The parachute of a 35 kg drone pulls on one anchor in the middle of the body, first straight astern and then straight up, with up to 4 kN each way. The anchor sits between two upright 5 mm aluminium frames whose facing sides are 44 mm apart, and round a 36 mm cross tube midway between them. From the tube's axis, each frame has M5 clearance holes 23 and 35 mm up, and the skin's crown is 46 mm up, with a slot 49 mm long and 15 mm wide. A doubled 4 mm aramid cord loops through the anchor and must touch neither the skin nor a sharp edge. Fifty a year, used over salt water.

The pull astern sets the fastening. The eye stands 57 mm above the tube, so at most 4,000 x 57 / 44 = 5.2 kN of vertical shear reaches each frame, or 2.6 kN a screw. An M5 stainless screw takes that at about 180 MPa.

All the outlines lie in one plane, so the lug is laser cut from 12 mm 6061 plate. That thickness leaves room for M5 threads in both edges and passes the 15 mm slot. The plate surrounds the tube with 0.2 mm for adhesive, so an upward pull bears on the tube as well. That is 0.1 mm a side, finer than a laser holds in 12 mm plate, so the tube's hole is cut undersize and bored to 36.2 mm, and the two ends that meet the frames are milled to 44 mm.

The 12 mm eye clears the crown by 5 mm, or 3 mm at its chamfers. An 8 mm rim leaves about 181 mm² beside it, which carries 4 kN at 22 MPa. The eye is drilled after cutting, and both its edges get a 2 mm chamfer to protect the cord. That alone is not enough: pulled tight, the cord's two legs lie along the plate's faces and bend over its outer edges, which could cut them if left square. So every outer edge above the crown is rounded to a 2 mm radius on both faces with a corner-rounding cutter, and the corners of the eye's chamfers are dressed smooth. The 6061 is left bare, so it needs rinsing after use at sea.

The part in build123d (millimetres):

```python
"""Riser lug. Flat in XY: X runs forward from the body's tail, Y up from its seam, and the cross tube's axis is at X 1238, Y 62.
It surrounds that tube, is screwed to both frames, and stands up through the crown."""

from build123d import *

BODY = [  # station, half width, height above the seam, depth below it
    (0, 49, 38, 62), (130, 76, 70, 84), (240, 97, 96, 98), (400, 107, 107, 106), (520, 108, 108, 108), (1840, 108, 108, 108),
    (2000, 104, 101, 107), (2150, 96, 89, 105), (2290, 80, 65, 98), (2350, 67, 53, 85), (2410, 46, 38, 56), (2470, 19, 19, 19)]
JOINER_X, BOX_L = 1238, 44  # the wing's mean quarter chord; room between the main frames
CARRY_D = 36
CARRY_SEAT = CARRY_D + 0.2  # with the glue line
TAP_DEPTH, TAP_RUN_OUT, TAP_DRILL = 11, 3, {3: 2.5, 4: 3.3, 5: 4.2, 10: 8.5}
WING_Z = 62
CROWN_Z = BODY[4][2]
RISER_EYE, RISER_EYE_D, RISER_EYE_RIM, RISER_LUG_T, RISER_BOLTS = (JOINER_X, 119), 12, 8, 12, (85, 97)
CUT = Mode.SUBTRACT


def rod(diameter, start, end):
    way = Vector(end) - Vector(start)
    return Solid.make_cylinder(diameter / 2, way.length, Plane(origin=start, z_dir=way))


def tapped(mouth, way):
    """A blind M5 hole, with the tap drill's run-out."""
    mouth, way = Vector(mouth), Vector(way)
    return [rod(5, mouth, mouth + way * TAP_DEPTH), rod(TAP_DRILL[5], mouth, mouth + way * (TAP_DEPTH + TAP_RUN_OUT))]


rear, front, (x, y), foot = JOINER_X - BOX_L / 2, JOINER_X + BOX_L / 2, RISER_EYE, WING_Z - CARRY_SEAT / 2 - 4
with BuildPart() as lug:
    with BuildSketch():
        with BuildSketch():
            with Locations((JOINER_X, foot)):
                Rectangle(BOX_L, CROWN_Z - foot, align=(Align.CENTER, Align.MIN))
            with Locations(RISER_EYE):
                Circle(RISER_EYE_D / 2 + RISER_EYE_RIM)
            make_hull()
        with Locations((JOINER_X, WING_Z)):
            Circle(CARRY_SEAT / 2, mode=CUT)
    extrude(amount=RISER_LUG_T)
    add(rod(RISER_EYE_D, (x, y, 0), (x, y, RISER_LUG_T)), mode=CUT)
    chamfer(lug.edges().filter_by(GeomType.CIRCLE).group_by(SortBy.RADIUS)[0], 2)  # the eye's two edges; the chamfers' corners are dressed smooth
    # the cord's legs bend over the outer edges above the crown
    fillet([e for f in lug.faces().filter_by(Axis.Z) for e in f.outer_wire().edges() if e.center().Y > CROWN_Z], 2)
    add([h for face, way in ((rear, 1), (front, -1)) for z in RISER_BOLTS for h in tapped((face, z, RISER_LUG_T / 2), (way, 0, 0))], mode=CUT)

result = lug.part
```
